Two rails join the front and rear beams of a robot's floor frame and carry its base box. The beams are 40 mm square steel tubes, 760 mm apart between their facing sides, with their tops 65 mm above the floor; the rail meets both squarely. The box's flat floor lies on the rail's top at that same height and is held by M8 screws from above, 50, 315 and 580 mm from the front beam. When the robot's arms swing to one side, a rail takes up to 800 N downward. The room is dry and indoors. We need 200 a year.

The rail is a beam on two supports, so I take the beams' own section: 40 mm square tube with a 1.5 mm wall in S235, sawn to 760 mm and welded all round at both ends. Equal height keeps the tops flush.

If all 800 N came down at the middle screw, the moment would be 800 x 315 x 445 / 760 = 148 N m. With the hole taken out of the top wall, about 2250 mm³ of section modulus is left, which gives 66 MPa.

An M8 thread has little more than one turn in 1.5 mm, and no nut can be held inside a closed tube. So the top has three 11 mm holes for rivet nuts. Each is countersunk to 12 mm, so that the nut's head lies flush and the box rests on the tube. The bottom wall stays whole. The tube is drilled before welding and powder coated after it. The three holes are plugged for the coating, which would otherwise take 0.1 to 0.2 mm off their diameter and keep the nuts out.

The model, in FreeCAD:

```python
"""Side rail, lying along x. The origin is the middle of its length and height: the front beam's side is at x = -380, and z points up."""

import FreeCAD as App
import Part
from FreeCAD import Vector

BASE_FRONT = -440
BASE_BACK = 190
TUBE = 40
TUBE_WALL = 1.5
TUBE_CORNER = 3
BEAM_YS = (-460, 340)
SIDE_RAIL_L, FRAME_MID = BEAM_YS[1] - BEAM_YS[0] - TUBE, sum(BEAM_YS) / 2
TRAY_SCREW_YS = (BASE_FRONT + 50, (BASE_FRONT + BASE_BACK) / 2, BASE_BACK - 50)
RIVET_NUTS = {8: (11, 16), 10: (13, 19)}  # hole, length


def drill(piece, places, d, deep, sink):
    """Holes in the piece, each going down from its place along z; sink is the diameter of a countersink."""
    hole = turned([(0, 0.05), (sink + 0.1, 0.05), (d, (d - sink) / 2), (d, -deep), (0, -deep)])
    return piece.cut([hole.translated(place) for place in places])


def turned(steps):
    """A solid turned about z from corners (diameter, z)."""
    points = [Vector(d / 2, 0, z) for d, z in steps]
    face = Part.Face(Part.makePolygon(points + points[:1]))
    return face.revolve(Vector(0, 0, 0), Vector(0, 0, 1), 360)


def rounded_bar(length, size, corner):
    """A square bar along x, centred on the origin, with its long edges rounded."""
    bar = Part.makeBox(length, size, size, Vector(-length / 2, -size / 2, -size / 2))
    return bar.makeFillet(corner, [e for e in bar.Edges if e.Length > size + 1])


length = SIDE_RAIL_L
thread = 8
holes = [y - FRAME_MID for y in TRAY_SCREW_YS]

hole = RIVET_NUTS[thread][0]
outside = rounded_bar(length, TUBE, TUBE_CORNER)
inside = rounded_bar(length + 2, TUBE - 2 * TUBE_WALL, TUBE_CORNER - TUBE_WALL)
part = outside.cut(inside)
part = drill(part, [Vector(x, 0, TUBE / 2) for x in holes], hole, TUBE_WALL, hole + 1)

result = part
Part.show(result)
```
